- Swings out from the corner of a fan module to catch behind a bay's side wall, and swings back inside to release it.
- Datum: the axis of the M3 x 0.5 screw that carries, turns and clamps it.
- Released, it hangs down. It must then stay within 3.9 mm to the left of the axis, where the module's side is, and within 9 mm below it.
- Locked, it points left through a window in the bay wall, whose inner face is 5.75 mm from the axis.
- A flat pocket wall stands 3.75 mm to the right of the axis. It is the only stop for both positions, about a quarter turn apart.
- The pocket is 4.7 mm deep along the axis; the screw's tip needs 2.5 mm of that.
- Load: 70 N along the axis at the tip.
- 50,000 a year, in dry indoor air.

A flat plate does this job, so it is stamped and tapped in a progressive die from 2 mm S355 steel, tumbled and zinc-plated.

It is 7.2 mm wide. Hanging down, its right flank lies 0.15 mm from the pocket wall, which stops it there, and its left edge stays inside the module. It reaches 8 mm from the axis, so it passes the bay wall's inner face by 2.25 mm.

The two upper corners make the other stop. One is rounded by 3.6 mm, half the width, and swings past the wall. The other keeps a 1 mm radius as a heel, and meets the wall after 93 degrees.

The weakest section is through the hole, 4.2 x 2 mm. With the whole load at the tip the stress is 70 x 8 / 2.8 mm³ = 200 MPa, under 60% of the steel's yield. The tip's corners are rounded by 1.5 mm.

The part in FreeCAD (millimetres):

```python
"""Pawl. Its flank stops it in the open position, its heel in the locked one."""

import FreeCAD as App
import Part
from FreeCAD import Vector

STUD_D = 3
PAWL_T = 2
PAWL_WIDTH = 7.2
PAWL_REACH = 8
HEEL_R = 1
PAWL_TIP_R = 1.5


def upright_edges(shape, x, y):
    return [
        e
        for e in shape.Edges
        if all(abs(v.X - x) < 1e-4 and abs(v.Y - y) < 1e-4 for v in e.Vertexes)
    ]


half = PAWL_WIDTH / 2

pawl = Part.makeBox(
    PAWL_WIDTH, PAWL_REACH + half, PAWL_T, Vector(-half, -PAWL_REACH, 0)
)
pawl = pawl.makeFillet(half, upright_edges(pawl, half, half))
pawl = pawl.makeFillet(HEEL_R, upright_edges(pawl, -half, half))
pawl = pawl.makeFillet(
    PAWL_TIP_R,
    upright_edges(pawl, -half, -PAWL_REACH) + upright_edges(pawl, half, -PAWL_REACH),
)
pawl = pawl.cut(Part.makeCylinder(STUD_D / 2, PAWL_T + 2, Vector(0, 0, -1)))

result = pawl
Part.show(result)
```
